The right rear wheel of a robotic mower throws up mud and wet grass, and people reach for the controls beside it. A fender has to cover the tyre from about 25 degrees ahead of its top to 70 degrees behind.

Datum: the axle and the wheel's middle plane.

- The tyre reaches a radius of 166 mm over its knobs and 32 mm to each side.
- A fixed steel stay, 3 mm thick, stands inboard of the wheel, with its outer face 45 mm from the middle plane. Its two arms end at a radius of 167 mm, with 4.5 mm holes at 158 mm: one 4 degrees ahead of the top, one 54 degrees behind. The fender should hide these ends.
- M4 screws and nuts go through the holes. The turning tyre must clear them.
- It brushes hedges and kerbs and must spring back.
- 1,500 a year, outdoors.

A fender that brushes hedges should bend rather than break, so it is moulded in polypropylene, 2.5 mm thick.

Its crowned shell has an outer radius of 173.5 mm, which leaves about 5 mm over the tyre's knobs. It runs from roughly 29 degrees ahead of the top to 78 behind, and narrows toward the tail.

The crown falls toward the sides. Over the stay's ends, 48 mm inboard, its inside would be only 0.5 mm above the steel. Two bands are therefore raised by 2 mm, to reach inboard over the arms and hide the ends with 2.5 mm of room. They run on to 49 mm inboard, 1 mm past the steel; if they stopped at 45 mm, level with the stay's outer face, they would leave the ends bare over their whole 3 mm. Their underside is raised right to that edge, as a rim there would leave only 0.5 mm over the steel; the rim that closes the hollow under each band stands over the lug instead, outboard of the stay. From the lugs' faces to the edge the underside runs parallel to the axle, at a radius of 169.5 mm: if it followed the crown it would fall by 0.7 mm and trap the slides that form these faces.

Under each band a lug, 26 mm wide and 3 thick, lies flat against the stay's outer face and takes the M4 screw. Lugs and edges are drafted about the middle of the arc, the direction in which the mould opens. Only the lugs' faces on the stay and the bands' undersides inboard of them have no draft; slides from inboard form them and the screw holes. The shell's outer edges are rounded by 1.5 mm, the bands' are left square.

CAD program (build123d, mm):

```python
"""Right fender."""

import functools
import math
from build123d import *

REAR_X = 198
M4_HOLE = 4.5
REAR_HALF = 144
FLANGE_T = 6
STAY_T = 3
STAY_R = 158
STAY_END, STAY_ROOM = 167, 2.5  # radius of the stay's ends, and the room over them
FENDER_R, FENDER_T, FENDER_STEP, FENDER_MID, FENDER_BANDS, LUG_W, LUG_T = 173.5, 2.5, 2, 23, (-4, 54), 26, 3
LUG_X = REAR_HALF + FLANGE_T + STAY_T - REAR_X
FENDER_PLAN = [(-38, -137, 30), (34, -137, 40), (31, 50, 400), (21, 142, 30), (-38, 142, 12)]
FENDER_STRAPS = [[(-49, -93, 0), (-20, -93, 60), (21, -80, 5), (21, -62, 5), (-49, -56, 0)], [(-49, 66, 0), (18, 72, 5), (17, 92, 5), (-49, 98, 0)]]  # raised, over the stays


def slope(degrees):
    return math.tan(math.radians(degrees))


def polar(radius, degrees):
    return radius * math.cos(math.radians(degrees)), radius * math.sin(math.radians(degrees))


def oblong(width, length, radius, x=0, y=0):
    return [(x + a * width / 2, y + b * length / 2, radius) for a, b in ((1, -1), (1, 1), (-1, 1), (-1, -1))]


def set_in(corners, inset, z=0):
    """For each corner (x, y, radius) of a counter-clockwise outline that is set in: its tip and radius, the ways in and out, and the turn."""
    points = [Vector(c[0], c[1], z) for c in corners]
    for k, corner in enumerate(corners):
        a, b = (points[k] - points[k - 1]).normalized(), (points[(k + 1) % len(points)] - points[k]).normalized()
        turn, na, nb = math.atan2(a.cross(b).Z, a.dot(b)), Vector(-a.Y, a.X), Vector(-b.Y, b.X)
        radius = max(corner[2] - math.copysign(1, turn) * inset, 0.5) if len(corner) > 2 and corner[2] else 0
        yield points[k] + (na + nb) * (inset / (1 + na.dot(nb))), radius, a, b, turn


def outline(corners, inset=0, z=0):
    """A face through corners (x, y, radius), set in by inset."""
    runs = []
    for tip, radius, a, b, turn in set_in(corners, inset, z):
        if radius:
            reach = radius * math.tan(abs(turn) / 2)
            runs.append((tip - a * reach, tip + (b - a).normalized() * radius * (1 / math.cos(turn / 2) - 1), tip + b * reach))
        else:
            runs.append((tip,))
    edges = []
    for before, run in zip([runs[-1], *runs], runs):
        edges.append(Edge.make_line(before[-1], run[0]))
        if len(run) == 3:
            edges.append(Edge.make_three_point_arc(*run))
    return Face(Wire(edges))


def tiers(corners, *levels):
    """A body of one outline, ruled through levels (z, inset)."""
    return Solid.make_loft([outline(corners, inset, z).outer_wire() for z, inset in levels], ruled=True)


def drafted(corners, base, tip, inset=0, draft=1.0):
    """A body that narrows from its base toward its tip."""
    return tiers(corners, (base, inset), (tip, inset + abs(tip - base) * slope(draft)))


def along_x(y, z, d, x0=-300, x1=300):
    return Solid.make_cylinder(d / 2, abs(x1 - x0), Plane((min(x0, x1), y, z), x_dir=(0, 0, -1), z_dir=(1, 0, 0)))


def edges_off(part, foot, axis=Axis.Z):
    """The rim of a body's crown: the edges of the faces that look along the axis, but for those between two of them."""
    crown = [e for f in part.faces() if f.normal_at().dot(axis.direction) > 0.5 and f.center().dot(axis.direction) > foot for e in f.edges()]
    return [e for e in crown if sum(e.is_same(other) for other in crown) == 1]


def fender_holes():
    return [along_x(*polar(STAY_R, 90 - a + FENDER_MID), M4_HOLE, LUG_X - 1, LUG_X + LUG_T + 2) for a in FENDER_BANDS]


@functools.cache
def fender_drum(radius):
    """The crowned surface about the axle, as a solid."""
    with BuildPart() as drum:
        with BuildSketch():
            with BuildLine():
                ThreePointArc((-56, radius - 5), (-8, radius), (40, radius - 5))
                Polyline((40, radius - 5), (40, 0), (-56, 0), (-56, radius - 5))
            make_face()
        revolve(axis=Axis.X, revolution_arc=180)
    return drum.part


def fender_straps(inset, radius, end=-49):
    """The raised bands, or with inset the hollows under them; their plans reach inboard to end."""
    return [drafted([(max(x, end), y, r) for x, y, r in plan], 100, 190, inset - 0.6, 0.6) & fender_drum(radius) for plan in FENDER_STRAPS]


@functools.cache
def make_left_fender():
    """Origin in the middle of the wheel; Z points to the middle of the arc."""
    with BuildPart() as fender:
        add(drafted(FENDER_PLAN, 90, 190, -0.5, 0.6))
        add(fender_drum(FENDER_R), mode=Mode.INTERSECT)
        fillet(edges_off(fender.part, 100), 1.5)
        add(fender_straps(0, FENDER_R + FENDER_STEP))
        add([fender_drum(FENDER_R - FENDER_T), *fender_straps(FENDER_T, FENDER_R + FENDER_STEP - FENDER_T, LUG_X + 1)], mode=Mode.SUBTRACT)
        for angle in FENDER_BANDS:
            y, z = polar(STAY_R, 90 - angle + FENDER_MID)
            add(drafted(oblong(LUG_T + 2, LUG_W, 0, LUG_X + LUG_T / 2 - 0.7, y), 170, z - 8, 0, 0.55) & fender_drum(FENDER_R + 1))
        add([along_x(0, 0, 2 * (STAY_END + STAY_ROOM), -70, LUG_X), *fender_holes()], mode=Mode.SUBTRACT)  # flattens the lugs, and leaves the bands over the stay's ends
    return fender.part


with BuildPart() as fender:
    add(make_left_fender())
    mirror(about=Plane.YZ, mode=Mode.REPLACE)

result = fender.part
```
